- Side wall of a drone's box frame. It joins floor to deck and carries shear between the front and rear arms.
- Datum: x runs aft; heights are from the floor's top face. The wall's mid-plane stands 34 mm left of the centreline.
- The deck's underside is at 56.96 mm.
- Floor holes for M3, 44 mm from the centreline: x −226, −174, −88, 84, 170, 212. Deck holes, same offset: x −174, −131, −42, 49, 127, 200.
- Blocks inside the wall take M3 screws at x −275, −257, −174 and 170, 8 mm above the floor, and at x 244 and 262, 8 mm below the deck.
- Shell feet stand 18 mm outboard of the mid-plane.
- Worst load: 5.5 N m of twist. A battery opening removes the floor between the two walls from x −146 to 100.
- Dry outdoor use; two a year.

With the floor open, twist becomes opposite vertical shear in the two walls: 5.5 N m / 68 mm = 81 N each. That is light, so most of the sheet can go.

I laser-cut 1.21 mm 5052-H32 as a truss of ten triangles between 6 mm chords. This alloy folds to an inside radius of one thickness, which harder sheet would not.

Six tabs along each edge, 14 mm long, fold outward to floor and deck and reach 16 mm from the mid-plane, inside the shell feet. Self-clinching M3 nuts in the tabs let the screws go in from outside the closed box. Between tabs the edge stands 3.5 mm off the plates. The bend's outer radius is 2.42 mm, so it ends before the truss begins and needs no relief cuts. Plain 3.4 mm holes meet the six block screws. Black anodising protects the sheet.

The model, in CadQuery:

```python
"""Left web. Lies in its own xy plane. Its tabs are bent outward and screwed to floor and deck, which closes the box in shear."""

import cadquery as cq

plate = 1.52
frame_depth = 60
bay = frame_depth - 2 * plate
floor_edge = [(-290, 40), (-215, 57), (-168, 63), (186, 63), (228, 49), (228, 13), (313, 13)]
web_y, web_thickness, web_setback = 34, 1.21, 3.5
tab_length, tab_reach, tab_radius = 14, 16, 1.21
floor_tabs, deck_tabs = [-226, -174, -88, 84, 170, 212], [-174, -131, -42, 49, 127, 200]
web_bays, web_bay, web_chord, web_strut, web_shoulder = 10, 43, 9.5, 5, -215
web_screw = 8  # from floor or deck
spacer_y = 44
block_to = 21
block_height = 14
block_screws = (-6, 12)
front_root = -263
rear_root = 250
gear_x = (-174, 170)
m3_clear = 3.4
clinch_hole = 4.2
t = web_thickness


def web_side(beyond=0):
    """A Warren truss with y = 0 on the floor; its tabs run past floor and deck by beyond."""
    front, rear = front_root - block_to, rear_root + block_to
    bottom, top, low, high = web_setback, bay - web_setback, web_chord, bay - web_chord
    height = tab_reach + t
    base = cq.Workplane("XY", origin=(0, 0, -t))
    outline = [
        (front, bottom),
        (floor_edge[4][0], bottom),
        (rear, bay - block_height - 2),
        (rear, top),
        (web_shoulder, top),
        (front, block_height + 4),
    ]
    tabs = [(x, (bottom - beyond) / 2) for x in floor_tabs] + [(x, (top + bay + beyond) / 2) for x in deck_tabs]
    screws = [(x, web_screw) for x in (*[front_root - x for x in block_screws], *gear_x)]
    screws += [(rear_root + x, bay - web_screw) for x in block_screws]

    side = base.polyline(outline).close().extrude(height)
    side = side.union(base.pushPoints(tabs).rect(tab_length, web_setback + beyond).extrude(height))
    for k in range(web_bays):
        x, (foot, tip) = gear_x[0] + (k - 1) * web_bay, ((low, high), (high, low))[k % 2]
        cell = (
            base.polyline([
                (x - web_bay + web_strut, foot),
                (x + web_bay - web_strut, foot),
                (x, tip - (tip - foot) / 20),
            ])
            .close()
            .extrude(height)
            .edges("|Z")
            .fillet(3)
        )
        side = side.cut(cell)
    return side.cut(base.pushPoints(screws).circle(m3_clear / 2).extrude(height))


channel = (
    cq.Workplane("YZ", origin=(0, bay / 2, tab_reach - t / 2))
    .rect(bay, 2 * tab_reach)
    .extrude(floor_edge[-1][0], both=True)
    .edges("|X")
    .fillet(tab_radius + t)
)
inside = (
    cq.Workplane("YZ", origin=(0, bay / 2, tab_reach + t / 2))
    .rect(bay - 2 * t, 2 * tab_reach)
    .extrude(floor_edge[-1][0], both=True)
    .edges("|X")
    .fillet(tab_radius)
)
web = channel.cut(inside).intersect(web_side(1))

# self-clinching nuts, M3
nut_z = spacer_y - web_y
floor_nuts = cq.Workplane("XZ").pushPoints([(x, nut_z) for x in floor_tabs]).circle(clinch_hole / 2).extrude(-t)
deck_nuts = (
    cq.Workplane("XZ", origin=(0, bay, 0))
    .pushPoints([(x, nut_z) for x in deck_tabs])
    .circle(clinch_hole / 2)
    .extrude(t)
)

result = web.cut(floor_nuts).cut(deck_nuts)
```
